One half of the gearbox in a walking toy. The gears are laid into this half by hand, then the right half closes on the middle plane. 100,000 a year.

Coordinates are (rearward, up) in mm; depth is from the middle plane.
- Crank axis (31, 35): a 7 mm hub turns here under 55 N. The crank's web starts at depth 9.4 and sweeps a 7.3 radius.
- Three steel pins, 2 × 18, centred on the middle plane: (29.8, 44.9), (20.1, 47.5), (12.1, 41.5). Their gears end at depths 2.2, 0 and 3.9. The largest wheels have a 7.9 radius.
- Motor: axis at height 41.5, can from −25.1 to −0.1, 20 across, 15 over its flats; round bosses of 6 at its rearward end and 10 at its forward end; tags on top at −23.4.
- The torso has 4.1 mm sockets at (−5, 34.5) and (10, 47), between depths 15.4 and 19.1.

The pins must stand upright while gears are dropped over them, before the other half supports their ends. So this half has the long bosses: they start 0.1 mm from each gear and hold the pins 5 to 9 mm deep.

ABS is stiff and moulds true enough for small gears. The half parts on the middle plane, and all bores run along the pull. Walls are 1.3 mm and follow the wheels at 0.4 mm or more. Round the crank the outer face stops at depth 9.2, just inside the web.

The crank's hub runs directly in a 7.2 mm bore 2.6 mm long, of which the chamfer at its mouth leaves 2.3 mm to bear. Under 55 N that is 55 / (7 × 2.3) = 3.4 MPa, which greased plastic can take at a toy's speed.

The right half meets the pin at (29.8, 44.9) first, 3.6 mm before it closes, and has to be set on that one by hand. Two 3 mm high dowels then guide it onto the other two pins, and three pilots take its screws. The dowels must become 4.5 mm high, and their sockets in the right half 1.5 mm deeper: they then enter 4.5 − 3.6 = 0.9 mm ahead of the first pin, and guide the half onto all three. Two pegs with 1 mm tapers find the torso's sockets. A small dimple shows where to point the crank.

The part in CadQuery (millimetres):

```python
"""Left gearbox. The gears are laid into the left half, whose long bosses keep the pins upright; two dowels guide the right half on, once it has found the first pin."""

import math
import cadquery as cq

RIB = 1.2
RIB_DRAFT = 0.6
FIT = 0.1
RUN = 0.2
LEAD, PEG_LEAD = 0.4, 1  # lead-in chamfers: of pins, bores and grooves, and of the gearbox's pegs
SIDE = "XZ"  # its normal points to the dog's left; depths along it are measured from the middle
PILOT_D = 1.7
BOSS_D, TUBE_D = 4.4, 7.1
DOWEL_D = 2
MODULE = 0.5
PINION_TEETH = 10
WHEEL_TEETH = 30
STAGE = MODULE * (PINION_TEETH + WHEEL_TEETH) / 2
CRANK_AT, STAGE_WAYS = (31, 35), (97, 165, 217)
GEAR_H = 7.5
PIN_D = 2
PIN_L = 18
PIN_BOSS_D = 3.8
CROWN_ROOT = 2.7
CROWN_T = 1.2
SECOND_W = -7.5
THIRD_W = -5.3
MOTOR_D = 20
MOTOR_L = 25
MOTOR_BELL = (10, 2)
MOTOR_BOSS = (6, 1.6)
MOTOR_BACK, MOTOR_TAG = 12.2, (-23.3, 3, 12.5)
BOX_IN, BOX_OUT, BOX_WALL, BOX_PAD, GEAR_ROOM_R, CROWN_ROOM_R = 7.7, 9.2, 1.3, 10, 8.3, 7.6
BOX_SCREWS, BOX_PEGS, POST_D, POST_END = [(19.5, 32.4), (6.1, 51), (-14, 55.3)], [(-5, 34.5), (10, 47)], 4, 19
BOX_DOWELS = [(20.7, 37), (-5, 54.4)]
BOX_DOWEL_H = 3
TIMING_MARK = (8.3, 1.2)
LEVER = 15
HUB_D = 7
HUB_END = 6.3
SHOULDER = (-19, -21, 29)


def polar(at, length, angle):
    return at[0] + length * math.cos(math.radians(angle)), at[1] + length * math.sin(math.radians(angle))


def bearing(a, b):
    return math.degrees(math.atan2(b[1] - a[1], b[0] - a[0]))


THIRD_AT = polar(CRANK_AT, STAGE, STAGE_WAYS[0])
SECOND_AT = polar(THIRD_AT, STAGE, STAGE_WAYS[1])
CROWN_AT = polar(SECOND_AT, STAGE, STAGE_WAYS[2])
MOTOR_AT = (CROWN_AT[0] - MOTOR_BACK, CROWN_AT[1])
PIVOT_AT = (SHOULDER[0], SHOULDER[2])
LEVER_TURN = bearing(CRANK_AT, PIVOT_AT) - 90 - math.degrees(math.asin(LEVER / math.dist(CRANK_AT, PIVOT_AT))) + 360  # square to the link at mid swing
CRANK_TURN = LEVER_TURN + 180


def slope(angle):
    return math.tan(math.radians(angle))


def span(size, middle=0.0):
    return middle - size / 2, middle + size / 2


def spindle(at, rows):
    """A round body along the side's normal, through rows of (diameter, depth)."""
    plane = cq.Plane(origin=(at[0], 0, at[1]), xDir=(0.3, 0, 1), normal=(1, 0, -0.3))
    profile = [(0, rows[0][1]), *[(d / 2, depth) for d, depth in rows], (0, rows[-1][1])]
    return cq.Workplane(plane).polyline(profile).close().revolve(360, (0, 0, 0), (0, 1, 0))


def post(at, d, start, end, draft=RIB_DRAFT):
    """A round post along the side's normal, d across at its start; it widens toward its end by the draft."""
    return spindle(at, [(d, start), (d + 2 * abs(end - start) * slope(draft), end)])


def block(xs, zs, start, end, by=0.0):
    """A block grown by so much at its start; it widens by the draft toward its end, which lies nearer the right."""
    wide = by + (start - end) * slope(RIB_DRAFT)
    return (
        cq.Workplane(SIDE, origin=((xs[0] + xs[1]) / 2, -end, (zs[0] + zs[1]) / 2))
        .rect(xs[1] - xs[0] + 2 * wide, zs[1] - zs[0] + 2 * wide)
        .extrude(start - end, taper=RIB_DRAFT)
    )


def pilot(at, mouth, bottom):
    """The cored hole of a thread-forming screw."""
    return post(at, PILOT_D - abs(mouth - bottom) * slope(RIB_DRAFT), bottom, mouth)


def peg(at, d, root, tip, draft=RIB_DRAFT, lead=LEAD):
    """A pin, d across behind the chamfer of its tip."""
    return spindle(at, [(d + 2 * abs(tip - root) * slope(draft), root), (d, tip - math.copysign(lead, tip - root)), (d - 2 * lead, tip)])


def bore(at, d, mouth, bottom, draft=RIB_DRAFT, lead=LEAD):
    """A hole, d across at its bottom, with a chamfer at its mouth."""
    way, wide = math.copysign(1, bottom - mouth), d + 2 * abs(bottom - mouth) * slope(draft)
    return spindle(at, [(wide + 2 * lead + FIT, mouth - way * FIT / 2), (wide, mouth + way * lead), (d, bottom)])


def gear_room(grow=0.0):
    x, z = MOTOR_AT
    end = BOX_IN + (BOX_OUT - BOX_IN) * grow / BOX_WALL
    room = block((x - MOTOR_L, x), span(MOTOR_D, z), end, 0, FIT + grow)
    room = room.union(block((x + BOX_WALL + RUN, CROWN_AT[0]), span(8, z), end, 0, grow))
    for at, r in ((CROWN_AT, CROWN_ROOM_R), (SECOND_AT, GEAR_ROOM_R), (THIRD_AT, GEAR_ROOM_R), (CRANK_AT, GEAR_ROOM_R)):
        room = room.union(post(at, 2 * (r + grow), end, 0))
    return room


def motor_notches():
    """The seats of the motor's two ends, and the opening for its tags."""
    x, z = MOTOR_AT
    return [
        cq.Workplane("YZ", origin=(x - 1, 0, z)).circle((MOTOR_BOSS[0] + RUN) / 2).extrude(4),
        cq.Workplane("YZ", origin=(x - MOTOR_L - 3, 0, z)).circle((MOTOR_BELL[0] + RUN) / 2).extrude(4),
        block(span(3, x + MOTOR_TAG[0]), span(6, z + MOTOR_D / 2), MOTOR_TAG[1] + 1.5, -1),
    ]


# each pin's place, and the depth of the boss face beside its gear
faces = [(CROWN_AT, CROWN_ROOT + CROWN_T + FIT), (SECOND_AT, SECOND_W + GEAR_H + FIT), (THIRD_AT, THIRD_W + GEAR_H + FIT)]
bearing_end = HUB_END + FIT + RUN
web = tuple((a + b) / 2 for a, b in zip(BOX_DOWELS[0], BOX_SCREWS[0]))

half = gear_room(BOX_WALL)
for at in BOX_SCREWS:
    half = half.union(post(at, TUBE_D - 1.5, BOX_OUT, 0))
for at in (*BOX_DOWELS, web):
    half = half.union(post(at, BOSS_D, BOX_OUT, 0))
for at, face in faces:
    half = half.union(post(at, BOSS_D, BOX_PAD, BOX_IN, 0))
for at in BOX_PEGS:
    half = half.union(peg(at, POST_D - FIT, BOX_IN + 0.5, POST_END, lead=PEG_LEAD))
half = half.cut(gear_room())

for at, face in faces:
    half = half.union(post(at, PIN_BOSS_D, face, BOX_OUT))
half = half.union(post(CRANK_AT, HUB_D + RUN + 2 * RIB, bearing_end, BOX_OUT, 0))
for at, face in faces:
    half = half.cut(bore(at, PIN_D + FIT / 4, face, PIN_L / 2 + FIT, lead=LEAD - FIT))
half = half.cut(bore(CRANK_AT, HUB_D + RUN, BOX_OUT, bearing_end - FIT, 0, LEAD - FIT))
half = half.cut(post(polar(CRANK_AT, TIMING_MARK[0], CRANK_TURN), TIMING_MARK[1], BOX_OUT - LEAD, BOX_PAD, 0))  # the crank is pressed on pointing at this mark
for notch in motor_notches():
    half = half.cut(notch)

for at in BOX_DOWELS:
    half = half.union(peg(at, DOWEL_D, 0.5, -BOX_DOWEL_H, 0))
for at in BOX_SCREWS:
    half = half.cut(pilot(at, -1, BOX_IN))

result = half
```
